- Gives the first screws of a robot forearm's two half covers something to hold, beyond the end of the frame.
- Datum: the forearm's axis, and distance along it from the elbow.
- Frame: a flat 37.5 from the axis, from 86 to 97 along, with two M3 threads at 91.5, 5 mm to each side of the middle.
- A reducer flange of 37 radius lies from 79 to 86 and must stay untouched.
- The half covers meet in the middle. Each brings one M3 screw at 76, 5 mm from the middle; their outer face is 41 from the axis.
- A turning stop ends at 71.5.
- Load: a knock of 50 N on the cover at its screws.
- Four a year, two on each arm.

Between the frame's flat and the cover's outer face there are only 3.5 mm. A strap 2 mm thick leaves 1.5 for the cover over it. It is 19 wide and 25.5 long, from the stop's end to the end of the flat, and passes the reducer's flange with 0.5 mm to spare.

The cover's screws need threads in those 2 mm, four turns of M3, so it is stainless 304 and not aluminium. A knock of 50 N acts 10 mm beyond the frame's edge: 500/(19 x 2²/6) = 39 MPa.

The screws into the frame are countersunk, 1.7 deep, so nothing stands up under the cover. The blank is laser cut, then drilled, countersunk and tapped. It stays flat.

The model, in OpenSCAD:

```openscad
// Cover strap. y is the distance along the forearm from the elbow; z = 0 lies on the frame's flat, 37.5 from the forearm's axis, and z points outward.

$fn = 96;
eps = 0.01;

CLEAR_M3 = 3.4;  // ISO 273
FORE_SCREWS_Y = [76, 186, 327];
FORE_SCREW_Z = 5;
ROOT_DISC = 97;
STRAP = [19, 2, 71.5];
STRAP_SCREW_Y = 91.5;

module oblong(x0, x1, y0, y1, r) {
    translate([x0 + r, y0 + r])
        offset(r = r)
            square([x1 - x0 - 2 * r, y1 - y0 - 2 * r]);
}

module holes(d, z0, z1, points) {
    for (p = points)
        translate([p.x, p.y, z0 - eps])
            cylinder(d = d, h = z1 - z0 + 2 * eps);
}

// For ISO 10642 screws that go in at the top, z1.
module countersinks(m, clear, z0, z1, points) {
    depth = (2.24 * m - clear) / 2;
    holes(clear, z0, z1, points);
    for (p = points)
        translate([p.x, p.y, z1 - depth])
            cylinder(r1 = clear / 2, r2 = clear / 2 + depth + eps, h = depth + eps);
}

STRAP_SCREWS = [for (x = [-FORE_SCREW_Z, FORE_SCREW_Z]) [x, STRAP_SCREW_Y]];

width = STRAP[0];
t = STRAP[1];
start = STRAP[2];

difference() {
    linear_extrude(t)
        oblong(-width / 2, width / 2, start, ROOT_DISC, 2);
    countersinks(3, CLEAR_M3, 0, t, STRAP_SCREWS);
    holes(3, 0, t, [for (p = STRAP_SCREWS) [p.x, FORE_SCREWS_Y[0]]]);
}
```
